Between the fuselage of a 50 kg drone and its removable left wing lies a short fixed stub. This part is the stub's underside.

Datum: the wing's chord plane; x forward from the root leading edge, y left from the centre line.
- It spans y = 138 to 310 and continues the wing's lower surface, about 21 mm below the chord plane at its deepest.
- Leading edge at x = 44, 21, 6 and −2 for y = 138, 176, 220 and 310; trailing edge at −577, −557, −549 and −540.
- The top skin meets it on the chord plane. The fuselage side is bonded to its underside near the inner end, and a rib to its inside at y = 304 to 310. A 3 mm web is bonded to its inside too, at x = −478 from y = 140 to 304.
- A locking plunger needs a 12.5 mm hole at x = −330, y = 290.
- The closed stub carries 157 N m of twist.
- Sun and rain. 40 are needed each year.

Twist sets the wall. The stub's section encloses about 24,000 mm², so 157 N m gives a shear flow of 157,000 / (2 x 24,000) = 3.3 N/mm. In 1.5 mm of ASA that is 2.2 MPa, a small fraction of its strength. ASA also stands up to sunlight.

But a 1.5 mm skin buckles before that. Between the fuselage side, at about y = 160, and the rib, 144 mm of it is free and nearly flat. With a modulus of 2,000 MPa and edges free to turn, it buckles in shear at 5.6 x 0.94 x 2,000 x (1.5 / 144)² = 1.1 MPa, half of what the twist puts in it. So the wall is 2.5 mm: the stress is then 1.3 MPa and the skin buckles at 3.2 MPa, which leaves a margin for plastic warmed by the sun. The added 1 mm lies inside, because the outside continues the wing and is bonded to the fuselage side. The designers of the rib and the web are asked to cut their lower edges back by 1 mm.

The shape is a shallow dish, open toward the chord plane, so a sheet forms over a simple tool and lifts straight off. The edge stops 0.075 mm short of that plane, which leaves room for half of the bond to the top skin. Over the last 13 mm or so before the trailing edge the dish is shallower than the wall is thick, and the sheet's inner face would stand up to 0.7 mm above the chord plane; it is sanded flat there, level with the rest of the edge.

Toward the fuselage the leading edge sweeps forward and the trailing edge aft, as the outline asks, and both are formed in the same sheet. The plunger's hole is drilled afterwards.

The model, in build123d:

```python
"""Stub skin left."""

import math
from bisect import bisect
from collections import namedtuple
from functools import cache
from itertools import accumulate
from build123d import *

Hull = namedtuple("Hull", "rows full lean wall step")  # rows: x, half width, keel, widest line, top
Panel = namedtuple("Panel", "nose sweep tail taper thick camber skin")  # edges at y = 0 and their slopes
GLUE = 0.15  # bond line
PARTING = GLUE / 2  # each half ends this far from the plane that it is bonded on
DRAFT = 2  # of the formed halves, degrees
POD = Hull(((-760, 62, 316, 391, 402), (-690, 92, 286, 402, 443), (-640, 111, 267, 410, 474), (-560, 135, 245, 417, 493), (-440, 156, 229, 423, 501),
            (-210, 165, 223, 430, 506), (40, 164, 222, 429, 504), (210, 153, 222, 414, 499), (380, 131, 224, 389, 482),
            (545, 103, 247, 359, 441), (660, 72, 283, 339, 392), (725, 42, 306, 328, 359), (750, 22, 313, 324, 341),
            (758, 10, 318, 323, 331), (760, 4, 320, 323, 326)), (2.5, 4), (0.22, 0.25), 1.5, 22)
POD_END = -675
WING_Z, INCIDENCE = 452, 3
WING = Panel(14, 0.051, -566, 0.083, 0.12, 0.025, 0.8)
ROOT_Y = 310
BREAK_Y = 1210
CENTRE_ENDS, STUB_Y = (POD_END - 1, 44), 138
STUB_WALL = 2.5  # thicker than the pod's, inward, so that twist does not buckle it
CENTRE_ROWS = ((0, 48, -688, 0.55, 0), (70, 48, -688, 0.7, 2), (89, 48, -674, 0.8, 4), (102, 48, -649, 0.85, 5), (113, 48, -621, 0.9, 6),
               (123, 48, -598, 0.95, 7), (138, 48, -577, 1, 9), (152, 40, -566, 1, 10), (176, 21, -557, 1, 8), (220, 6, -549, 1, 3),
               (270, 0.5, -543.6, 1, 0.3), (314, -2, -540, 1, 0), (360, -4.4, -536, 1, 0))  # y, leading edge, trailing edge, share of the aerofoil, swell of the blend
CENTRE_STATIONS = range(-352, 353, 11)
PIN_X = (-330, -305)
PIN_REACH = 30
PIN_RISE = 16
PANEL_HOLE = 12.5
WING_PLANE = Plane((0, 0, WING_Z), x_dir=Vector(1, 0, 0).rotate(Axis.Y, -INCIDENCE), z_dir=Vector(0, 0, 1).rotate(Axis.Y, -INCIDENCE))


def tan(degrees):
    return math.tan(math.radians(degrees))


def box(x0, x1, y0, y1, z0, z1):
    return Solid.make_box(abs(x1 - x0), abs(y1 - y0), abs(z1 - z0), Plane((min(x0, x1), min(y0, y1), min(z0, z1))))


def rod(d, start, way, length):
    return Solid.make_cylinder(d / 2, length, Plane(start, z_dir=way))


def lines(*points):
    return [Edge.make_line(a, b) for a, b in zip(points, points[1:])]


def spline(points):
    return Edge.make_spline([Vector(p) for p in points], parameters=list(range(len(points))))


def crossing(function, inside, outside):
    """Where a function that is positive at inside passes zero."""
    for _ in range(32):
        middle = (inside + outside) / 2
        inside, outside = (middle, outside) if function(middle) > 0 else (inside, middle)
    return inside


@cache
def faired(rows, count=900):
    """Rows at even steps, on curves that pass through the given ones and never overshoot them."""
    steps = [math.hypot(b[0] - a[0], max(abs(v - u) for u, v in zip(a[1:], b[1:]))) for a, b in zip(rows, rows[1:])]
    rates = [[(v - u) / h for u, v in zip(a, b)] for a, b, h in zip(rows, rows[1:], steps)]
    slopes = [rates[0], *([2 * p * q / (p + q) if p * q > 0 else 0 for p, q in zip(a, b)] for a, b in zip(rates, rates[1:])), rates[-1]]
    run, out = [0, *accumulate(steps)], []
    for i in range(count):
        s = i * run[-1] / (count - 1)
        k = min(bisect(run, s), len(steps)) - 1
        t, h = (s - run[k]) / steps[k], steps[k]
        out.append(tuple((1 + 2 * t) * (1 - t) ** 2 * a + t * (1 - t) ** 2 * h * p + t * t * (3 - 2 * t) * b + t * t * (t - 1) * h * q
                         for a, b, p, q in zip(rows[k], rows[k + 1], slopes[k], slopes[k + 1])))
    return out


def row_at(rows, x):
    """The row at x, and the slope of each of its sizes."""
    fine = faired(rows)
    k = min(max(bisect(fine, (x,)), 1), len(fine) - 1)
    slopes = [(v - u) / (fine[k][0] - fine[k - 1][0]) for u, v in zip(fine[k - 1], fine[k])]
    return [u + s * (x - fine[k - 1][0]) for u, s in zip(fine[k - 1], slopes)], slopes


def sunk(shape, x, depth, shift=False):
    """The section at x of the surface that lies depth under a hull's outside; shift moves it along x too, as at a tip."""
    (_, w, keel, mid, top), (_, dw, dkeel, _, dtop) = row_at(shape.rows, x)
    dx = depth * dw / math.hypot(1, dw) * shift
    side = math.hypot(1, dw, 0.4 * bool(shape.lean[0]))
    return (x + dx, w - depth * side + dw * dx, keel + depth * math.hypot(1, dkeel) + dkeel * dx, mid, top - depth * math.hypot(1, dtop) + dtop * dx)


def flank(shape, row, upper, t):
    """y and z of a section's outline: t runs from 0 at the widest line to 1 at the top or keel."""
    _, w, keel, mid, top = row
    power, lean, high = shape.full[not upper], shape.lean[not upper], (top if upper else keel) - mid
    rise = math.sin(t * math.pi / 2) ** (2 / power)
    y = w * (1 - lean * rise) * math.cos(t * math.pi / 2) ** (2 / power) if t < 1 else 0
    return y, mid + (high - math.copysign(y * tan(DRAFT), high)) * rise


def top_height(shape, x, y, depth=0):
    row = sunk(shape, x, depth)
    return flank(shape, row, True, crossing(lambda t: flank(shape, row, True, t)[0] - abs(y), 0, 1))[1]


def edges_at(panel, y):
    return panel.nose - panel.sweep * y, panel.tail + panel.taper * y


def ordinate(panel, u, side):
    """Height over chord of a NACA four-digit section at the fraction u of its chord."""
    half = 5 * panel.thick * (0.2969 * u ** 0.5 - 0.126 * u - 0.3516 * u ** 2 + 0.2843 * u ** 3 - 0.1036 * u ** 4)
    return side * half + panel.camber * (1 - ((u - 0.4) / (0.4 if u < 0.4 else 0.6)) ** 2)


def inside_z(panel, x, y, side):
    """Height of a skin's inner face."""
    front, rear = edges_at(panel, y)
    return ordinate(panel, (front - x) / (front - rear), side) * (front - rear)


def pod_rise(x, y):
    """How far the pod's inner face stands above the wing's chord plane, at x and y on that plane."""
    rise = 0
    for _ in range(3):
        spot = WING_PLANE.from_local_coords((x, y, rise))
        rise += (top_height(POD, spot.X, y, POD.wall) - spot.Z) * math.cos(math.radians(INCIDENCE))
    return rise


def centre_edges(y):
    return row_at(CENTRE_ROWS, y)[0][1:3]


@cache
def centre_point(u, y, side):
    """The inner face of the centre section: the aerofoil, and on top the pod's back blended into it."""
    (_, _, _, share, swell), _ = row_at(CENTRE_ROWS, abs(y))
    (front, rear), (nose, tail) = centre_edges(abs(y)), edges_at(WING, abs(y))
    x, wing = front - u * (front - rear), side * ordinate(WING, u, side) * (nose - tail)
    if side < 0:
        return Vector(x, y, 0.3 - 0.6 * u - wing)
    back = max(pod_rise(x, y), 0)
    high = (back ** 3 + (max(wing, 0) * share) ** 3) ** (1 / 3) + swell * math.sin(math.pi * u) ** 2
    return Vector(x, y, high + 0.3 * u - 0.3 * (1 - u) * (back == 0))


def centre_section(y, side, out, first, drop):
    points = []
    for k in range(first, 31):
        u = (1 - math.cos(k * math.pi / 34)) / (1 - math.cos(30 * math.pi / 34))
        near = min(u, 0.99)
        along = centre_point(near + 2e-3 * bool(k) + 1e-6, y, side) - centre_point(max(near - 2e-3, 0), y, side)
        normal = (centre_point(near, y + 2, side) - centre_point(near, y - 2, side)).cross(along).normalized() * side
        points.append(centre_point(u, y, side) + normal * out)
    edge = centre_point(1, y, side)
    outward = Vector(-1, math.copysign(row_at(CENTRE_ROWS, abs(y))[1][2], y), 0).normalized()
    corners = [edge + outward * out * f + Vector(0, 0, side * out * h) for f, h in ((0.95, 0.55), (1.15, -0.55))] if out > 0 and not first else []
    heel = (corners or points)[-1]
    corners += [Vector(heel.X - 0.05 * drop, heel.Y, -side * drop), Vector(points[0].X + 0.05 * drop, points[0].Y, -side * drop)]
    if first or abs(y) > ROOT_Y + 30 or side < 0 and y < STUB_Y - 12:
        points, corners = ([Vector(p.X, y, p.Z) for p in run] for run in (points, corners))
    return Wire([spline(points), *lines(points[-1], *corners, points[0])])


@cache
def centre_body(side, out, drop):
    """The top of the centre section, or the underside of its left stub, out from the inner face and closed at drop past the chord plane."""
    return Solid.make_loft([centre_section(y, side, out, 0, drop) for y in (CENTRE_STATIONS if side > 0 else range(STUB_Y - 18, 349, 6))])


def lock_spot(k):
    """x, y and the height of the wing pin, where the index plunger of the root joint (0) or the outer joint (1) goes in."""
    y = (ROOT_Y, BREAK_Y)[k] - PIN_REACH + 10
    return PIN_X[k], y, round(inside_z(WING, PIN_X[k], y, -1) + PIN_RISE)


@cache
def make_stub_skin_left():
    with BuildPart() as shell:
        add(centre_body(-1, POD.wall, 5))
        add(box(*CENTRE_ENDS, STUB_Y, ROOT_Y, -60, -PARTING), mode=Mode.INTERSECT)
        add(centre_body(-1, POD.wall - STUB_WALL, 8), mode=Mode.SUBTRACT)
        add(rod(PANEL_HOLE, lock_spot(0)[:2], (0, 0, -1), 40), mode=Mode.SUBTRACT)
    return shell.part


result = make_stub_skin_left()
```
